- Carries a heavy robot arm's turning joint and passes its loads to the floor through M20 anchors. 400 a year.
- Datum: floor z = 0, turning axis x = y = 0, x to the rear, y to the right (mm).
- Joint: reducer case Ø400 reaching down to z = 150; its Ø450 flange sits on z = 222 with eighteen M12 on Ø424.
- Four lifting brackets on z = 25: M16 at x = ±261, y = -260, -296, 260 and 328.
- Stop block on z = 212: M12 at x = 334, y = 0 and ±30; Ø12 dowels at x = 332, y = ±56. A crash puts about 100 kN on it.
- Connector box on x = 345: M8 at y = ±152, z = 116 and 176. A Ø42 cable bundle enters there and rises on the axis.
- Under the deck, on z = 174: M8 for the bundle's clamp at x = 262, y = 0; M6 for the earth at x = 262, y = 75.
- Reducer's drain plug: at z = 200, on the left, 10° toward the rear. Gauge pin for the joint's zero: Ø8 at x = -60, y = -265, in the deck's top, z = 190.
- The turning stop dog sweeps over the rear wall at z = 217, out to a radius of 314.
- Loads: 13 kN m turning; tilting about 15 kN m at rest, 30 in an emergency stop.
- Dust and coolant.

The joint needs a stiff, round seat, and the loads have to spread to the corners. At 400 a year a sand casting in ductile iron does both in one piece. The body is a hollow cross, open below, so one core forms it. Walls are 16 mm with 1.2° of draft.

The reducer sits in a machined Ø400 pilot, 48 mm deep. Four feet, 25 mm thick, take eight anchors at y = ±325. In an emergency stop with the arm straight ahead, the four at one end share 30 kN m / 0.52 m, or about 14 kN each; with the arm over a corner, the two at the opposite corner take about 18 kN each.

Bracket, stop and box seats carry 3 mm of stock for milling, and the walls between them stay as cast. A 236 x 74 mm door in the rear wall lets the cables in. The stop's dowel holes are reamed through its own block, so that both dowels bear in a crash.

CAD program (CadQuery, mm):

```python
"""Base."""

import math
import cadquery as cq

X, Y, Z = cq.Vector(1, 0, 0), cq.Vector(0, 1, 0), cq.Vector(0, 0, 1)
STOCK = 3
DRAFT = 1.2
LEAD_IN = 1
TIGHT = 0.03
PITCH = {6: 1, 8: 1.25, 12: 1.75, 16: 2}
CLEARANCE = {20: 24}
POINT = 0.3  # height of a 118 degree drill point, in diameters
REDUCER_BODY, REDUCER_SCREWS = 400, (424, 18)  # diameter; circle and number of the case screws
DOWEL_12 = (12, 40)

BASE_WALL, BASE_DECK, BASE_STEP, BASE_TOP = 16, 190, 168, 222
BASE_DRUM, BASE_NECK = 476, 460
BASE_FRONT, BASE_REAR, BASE_END_HALF = -340, 345, 142
BASE_SIDE, BASE_SIDE_HALF, BASE_DECK_FRONT, BASE_DECK_RIGHT = 290, 175, -275, 255
BASE_NOTCH = (0, 120, -300, -245, 168)  # x, x, y, y and floor of the notch in the left wall
FOOT_X, FOOT_Y, FOOT_HEIGHT, FOOT_CORNER = (150, 343), (120, 350), 25, 25
FLOOR_HOLES = [(204, 325), (318, 325)]  # for M20 anchors
REAR_WALL = [(BASE_REAR - 1, 256), (320, 256), (290, BASE_END_HALF)]
REAR_WALL_TOP, BOX_SEAT = 212, 176  # half the width of the raised seat of the connector box
CABLE_DOOR, DOOR_Z, DOOR_GASKET = (236, 74, 20), 128, 16  # width, height, corner radius; its middle; width of the gasket round it
CORNERS = [(sx, sy) for sx in (-1, 1) for sy in (-1, 1)]
J1_DRAIN_Z, J1_DRAIN_ANGLE, J1_DRAIN_WAY = 200, 280, 16  # a plug in the reducer's case, reached through the neck
J1_GAUGE, GAUGE_PIN = (-60, -265), 8  # at zero a pin drops through the turntable into the deck
BRACKET_X = 261
BRACKET_FOOT_WIDTH = 72
BRACKET_SCREWS_Y = {-1: (260, 296), 1: (260, 328)}  # left, right
BOX_SCREWS = [(y, z) for y in (-152, 152) for z in (116, 176)]  # into the base, reached through the window for the connector plate
FOAM_SQUEEZED = 2
DECK_CLAMP, DECK_EARTH = (262, 0, BASE_DECK - BASE_WALL), (262, 75, BASE_DECK - BASE_WALL)
STOP_SCREWS = [(334, y) for y in (-30, 0, 30)]
STOP_DOWELS = [(332, -56), (332, 56)]


def rectangle(length, width, r=0):
    sketch = cq.Sketch().rect(length, width)
    return sketch.vertices().fillet(r) if r else sketch


def block(x0, x1, y0, y1, start, end, r=0, taper=0):
    """An upright block between the given sides, from start up to end."""
    return (
        cq.Workplane("XY", origin=((x0 + x1) / 2, (y0 + y1) / 2, start))
        .placeSketch(rectangle(x1 - x0, y1 - y0, r))
        .extrude(end - start, taper=taper)
    )


def disc(d, start, end, taper=0):
    return cq.Workplane("XY", origin=(0, 0, start)).circle(d / 2).extrude(end - start, taper=taper)


def flat(plane, floor, length, width, depth=STOCK + 1, r=11):
    """The cutter of a rectangular face or pocket, from its floor up."""
    return cq.Workplane(plane, origin=floor).placeSketch(rectangle(length, width, r)).extrude(depth)


def drilled(points, way, d, depth, thread=0, length=0):
    """The cutters of pointed holes; each starts over the stock of its face."""
    mouth = [(thread / 2, -STOCK), (thread / 2, length), (d / 2, length)] if thread else [(d / 2, -STOCK)]
    tool = (
        cq.Workplane("XZ")
        .polyline([(0, -STOCK), *mouth, (d / 2, depth), (0, depth + POINT * d)])
        .close()
        .revolve(360, (0, 0), (0, 1))
        .val()
    )
    return cq.Compound.makeCompound([tool.moved(cq.Location(cq.Plane(p, normal=way))) for p in points])


def tapped(points, way, m, length, through=False, depth=None):
    length += 2 * PITCH[m] * through
    return drilled(points, way, round(m - PITCH[m], 1), depth or length + 2.5 * PITCH[m], m, length)


def base_room(inset, floor):
    """The cross-shaped body of the base, smaller by inset all round, from floor upward."""
    step, deck = BASE_STEP - inset, BASE_DECK - inset
    end, side = BASE_END_HALF - inset, BASE_SIDE_HALF - inset
    return (
        disc(BASE_DRUM - 2 * inset, floor, deck, DRAFT)
        .union(block(BASE_FRONT + inset, 0, -end, end, floor, step, 14, DRAFT))
        .union(block(BASE_DECK_FRONT + inset, BASE_REAR - inset, 2 - end, end - 2, floor, deck, 14, DRAFT))
        .union(block(-side, side, 0, BASE_SIDE - inset, floor, step, 14, DRAFT))
        .union(block(2 - side, side - 2, inset - BASE_SIDE, BASE_DECK_RIGHT - inset, floor, deck, 14, DRAFT))
    )


def base_body():
    body = (
        base_room(0, -STOCK)
        .cut(block(*BASE_NOTCH, BASE_TOP, 8, -2))
        .union(disc(BASE_NECK, BASE_STEP, BASE_TOP + STOCK, DRAFT))
    )
    for sx, sy in CORNERS:
        xs, ys = sorted(sx * x for x in FOOT_X), sorted(sy * y for y in FOOT_Y)
        body = body.union(block(*xs, *ys, -STOCK, FOOT_HEIGHT + STOCK, FOOT_CORNER, 2))
    rear_wall = (
        cq.Workplane("XY", origin=(0, 0, -STOCK))
        .polyline(REAR_WALL + [(x, -y) for x, y in REAR_WALL[::-1]])
        .close()
        .extrude(REAR_WALL_TOP + 2 * STOCK, taper=DRAFT)
    )
    return body.union(rear_wall).union(
        block(BASE_REAR - 30, BASE_REAR + STOCK, -BOX_SEAT, BOX_SEAT, -STOCK, REAR_WALL_TOP + STOCK)
    )


def base_hollow():
    """The room under the deck, the reducer's bore and the cable door."""
    x0, x1, y0, y1, floor = BASE_NOTCH
    return (
        base_room(BASE_WALL, -STOCK - 1)
        .cut(block(x0 - BASE_WALL, x1 + BASE_WALL, y0, y1 + BASE_WALL, floor - BASE_WALL, BASE_TOP))
        .union(disc(REDUCER_BODY - 2 * STOCK, -STOCK - 1, BASE_TOP + STOCK + 1))
        .union(flat("YZ", (BASE_REAR - 40, 0, DOOR_Z), *CABLE_DOOR[:2], 52, CABLE_DOOR[2]))
    )


base = base_body().cut(base_hollow())

# underside
base = base.cut(flat("XY", (0, 0, -STOCK - 1), 2 * (BASE_REAR + STOCK) + 14, 2 * FOOT_Y[1] + 14))

# reducer face
base = base.cut(disc(BASE_NECK + 8, BASE_TOP, BASE_TOP + STOCK + 1))

# reducer pilot
pilot_r, pilot_floor = REDUCER_BODY / 2, BASE_DECK - 22
base = base.cut(
    cq.Workplane("XZ")
    .polyline([
        (0, pilot_floor),
        (pilot_r, pilot_floor),
        (pilot_r, BASE_TOP - LEAD_IN),
        (pilot_r + LEAD_IN, BASE_TOP),
        (0, BASE_TOP),
    ])
    .close()
    .revolve(360, (0, 0), (0, 1))
)

# anchor pads and bracket pads
for sx, sy in CORNERS:
    base = base.cut(flat("XY", (sx * 266, sy * 333, FOOT_HEIGHT), 170, 62))
    base = base.cut(flat("XY", (sx * BRACKET_X, sy * 276, FOOT_HEIGHT), BRACKET_FOOT_WIDTH + 8, 88))

# stop pad, seat of the box and gasket seat
base = base.cut(flat("XY", (325, 0, REAR_WALL_TOP), 92, 2 * REAR_WALL[0][1] + 32))
base = base.cut(flat("YZ", (BASE_REAR, 0, REAR_WALL_TOP / 2), 2 * BOX_SEAT + 8, REAR_WALL_TOP + 8))
base = base.cut(
    flat(
        "YZ",
        (BASE_REAR - FOAM_SQUEEZED, 0, DOOR_Z),
        CABLE_DOOR[0] + 2 * DOOR_GASKET,
        CABLE_DOOR[1] + 2 * DOOR_GASKET,
        FOAM_SQUEEZED + 1,
    )
)

ANCHOR_POINTS = [(sx * x, sy * y, FOOT_HEIGHT) for sx, sy in CORNERS for x, y in FLOOR_HOLES]
BRACKET_SCREW_POINTS = [(sx * BRACKET_X, sy * y, FOOT_HEIGHT) for sx, sy in CORNERS for y in BRACKET_SCREWS_Y[sy]]
circle_d, count = REDUCER_SCREWS
angles = [math.tau / count * (k + 0.5) for k in range(count)]
REDUCER_SCREW_POINTS = [(circle_d / 2 * math.cos(a), circle_d / 2 * math.sin(a), BASE_TOP) for a in angles]
drain = cq.Vector(math.cos(math.radians(J1_DRAIN_ANGLE)), math.sin(math.radians(J1_DRAIN_ANGLE)), 0)

BASE_HOLES = [
    # anchor holes
    drilled(ANCHOR_POINTS, -Z, CLEARANCE[20], FOOT_HEIGHT + STOCK + 1),
    # bracket screws
    tapped(BRACKET_SCREW_POINTS, -Z, 16, FOOT_HEIGHT, through=True),
    # reducer screws
    tapped(REDUCER_SCREW_POINTS, -Z, 12, 24),
    # harness clamp
    tapped([DECK_CLAMP], Z, 8, 10, depth=12),
    # earth
    tapped([DECK_EARTH], Z, 6, 10),
    # stop screws
    tapped([(x, y, REAR_WALL_TOP) for x, y in STOP_SCREWS], -Z, 12, 24),
    # box screws
    tapped([(BASE_REAR, y, z) for y, z in BOX_SCREWS], -X, 8, 18),
    # way to the J1 drain
    drilled([drain * (BASE_NECK / 2) + Z * J1_DRAIN_Z], -drain, J1_DRAIN_WAY, (BASE_NECK - REDUCER_BODY) / 2 + 1),
    # J1 gauge
    drilled([(*J1_GAUGE, BASE_DECK)], -Z, GAUGE_PIN, 10),
    # stop dowels
    drilled([(x, y, REAR_WALL_TOP) for x, y in STOP_DOWELS], -Z, DOWEL_12[0] - TIGHT, DOWEL_12[1] / 2 + 1),
]
for holes in BASE_HOLES:
    base = base.cut(holes)

result = base
```
